The grapple's hydraulic cylinder needs an eye at its closed end, to swing on the main pin (24.96 mm).

Positions are from the pin's axis and the eye's middle. The cylinder's end cap is 60 mm in diameter, starts 15 mm from the axis and will be shaped to fit round the eye. Fixed frame bosses face the eye at 34 mm to each side. Behind it, a curved shield passes 27.6 mm from the axis.

The eye holds two bronze bushes, 25 × 28 × 25, fed by one R1/8 grease nipple with a 5.5 mm thread, pointing roughly square to the cylinder. The cylinder pushes with 34.4 kN, pulls with 25.8 kN and swings through 8°. Rain, mud and poor greasing are normal. 200 a year.

The eye is a plain tube of S355, turned, welded to the cap and then bored to 28 mm for the bushes, since welding would distort a finished seat.

It is 66 mm long, which leaves 1 mm to each frame boss. The two bushes sit 1 mm below the ends, with 14 mm between them. The nipple feeds that gap, and grease reaches both bushes from it. Their pressure is 34.4 kN ÷ (2 × 25 × 25 mm²) = 27.5 MPa.

The outside is 45 mm, so the wall is 8.5 mm. The nipple's hole and spot face take 9.7 × 7 + 16 × 1.5 = 92 mm² out of one side. Pulling, the eye sees only 25.8 kN ÷ (2 × 8.5 × 66 − 92 mm²) = 25 MPa. The thickness is there for the nipple: a 16 mm spot face, 21 mm from the axis, leaves 7 mm for its 5.5 mm thread. The eye clears the shield behind it by about 5 mm.

CAD program (FreeCAD, mm):

```python
"""Base eye."""

import FreeCAD as App
import Part
from FreeCAD import Vector

EDGE = 0.5  # broken edges
LEAD = 1  # lead-in chamfers
BUSH_D = 28
BOSS_D = 45
BASE_EYE_L = 66
NIPPLE_D = 9.728
NIPPLE_SEAT, NIPPLE_SPOT = 21, 16  # the spot face: from the tube's axis, across


def circles(shape, d):
    """The circular edges of one diameter."""
    return [
        e for e in shape.Edges
        if isinstance(e.Curve, Part.Circle) and abs(e.Curve.Radius - d / 2) < 1e-6
    ]


def grease_point(z):
    """Spot face and tapped hole for a nipple, on a tube's +X side."""
    spot = Part.makeCylinder(NIPPLE_SPOT / 2, BOSS_D / 2, Vector(NIPPLE_SEAT, 0, z), Vector(1, 0, 0))
    hole = Part.makeCylinder(NIPPLE_D / 2, 2 * NIPPLE_SEAT, Vector(0, 0, z), Vector(1, 0, 0))
    return spot.fuse(hole)


length = BASE_EYE_L

tube = Part.makeCylinder(BOSS_D / 2, length, Vector(0, 0, -length / 2))
tube = tube.makeChamfer(EDGE, circles(tube, BOSS_D))
tube = tube.cut(Part.makeCylinder(BUSH_D / 2, length + 2, Vector(0, 0, -length / 2 - 1)))
tube = tube.makeChamfer(LEAD, circles(tube, BUSH_D))
tube = tube.cut(grease_point(0))

result = tube
Part.show(result)
```
